On the painted aluminium front of an RF generator, four standoff ends and the gaps round the lights and service socket have to be hidden. The front is 216 mm wide and 130 mm high, with top and bottom edges rounded to 1.5 mm; from its middle, the standoffs lie at x -27 and 43, y -11 and 33, six 3 mm lights stand 0.6 mm proud in 4.2 mm holes, in a row leaning 28 degrees from (-1.8, 25.3) to (-17.0, -3.2), and an upright socket of 2.9 x 7.8 mm sits in a 4 x 9 mm slot at (35, 12). Handle feet 10 mm across stand at x ±91.5, y ±51.5; the surface is wiped with isopropanol, and 500 pieces a year are needed.

A self-adhesive polycarbonate film, 0.25 mm thick, hides the standoff ends without adding a part that needs screws. It is laser-cut, because 500 a year don't call for a die.

The film is 127 mm high, the whole flat between the rounded edges. Any higher, it would have to bend over them and could peel. It is 120 mm wide, and its sides lean 28 degrees, parallel to the row of lights. That slant takes it past two handle feet, at lower left and upper right, so it is notched there to a 10.6 mm circle, 0.3 mm clear of the rod.

The lights stand higher than the film is thick, so they need holes. At 3.4 mm these clear each light by 0.2 mm and still cover the rim of the 4.2 mm hole below. The 3.4 x 8.4 mm window does the same at the socket. The film's four outer corners are rounded, since a sharp one lifts first.

The part in CadQuery (millimetres):

```python
"""Overlay."""

import math
import cadquery as cq

HANDLE_D = 10
HANDLE_X = 91.5
HANDLE_PITCH = 103
SLANT = 28
OVERLAY, FILM = (120, 127), 0.25
LEDS = [(-15.3 + z * math.tan(math.radians(SLANT)), z) for z in (25.3 - 5.7 * i for i in range(6))]
SERVICE = (35, 12)

w, h = OVERLAY[0] / 2, OVERLAY[1] / 2
lean = h * math.tan(math.radians(SLANT))
corners = [(-w - lean, -h), (w - lean, -h), (w + lean, h), (lean - w, h)]

overlay = cq.Workplane("XY").polyline(corners).close().extrude(FILM)
for (x, y), radius in zip(sorted(corners), (3, 12, 1, 1)):
    corner = cq.selectors.NearestToPointSelector((x, y, FILM / 2))
    overlay = overlay.edges("|Z").edges(corner).fillet(radius)

window = (
    cq.Workplane("XY")
    .center(*SERVICE)
    .rect(3.4, 8.4)
    .extrude(FILM)
    .edges("|Z")
    .fillet(1)
)

result = (
    overlay
    .faces(">Z")
    .workplane(origin=(0, 0, 0))
    .pushPoints(LEDS)
    .hole(3.4)
    .faces(">Z")
    .workplane(origin=(0, 0, 0))
    .rarray(2 * HANDLE_X, HANDLE_PITCH, 2, 2)
    .hole(HANDLE_D + 0.6)
    .cut(window)
)
```
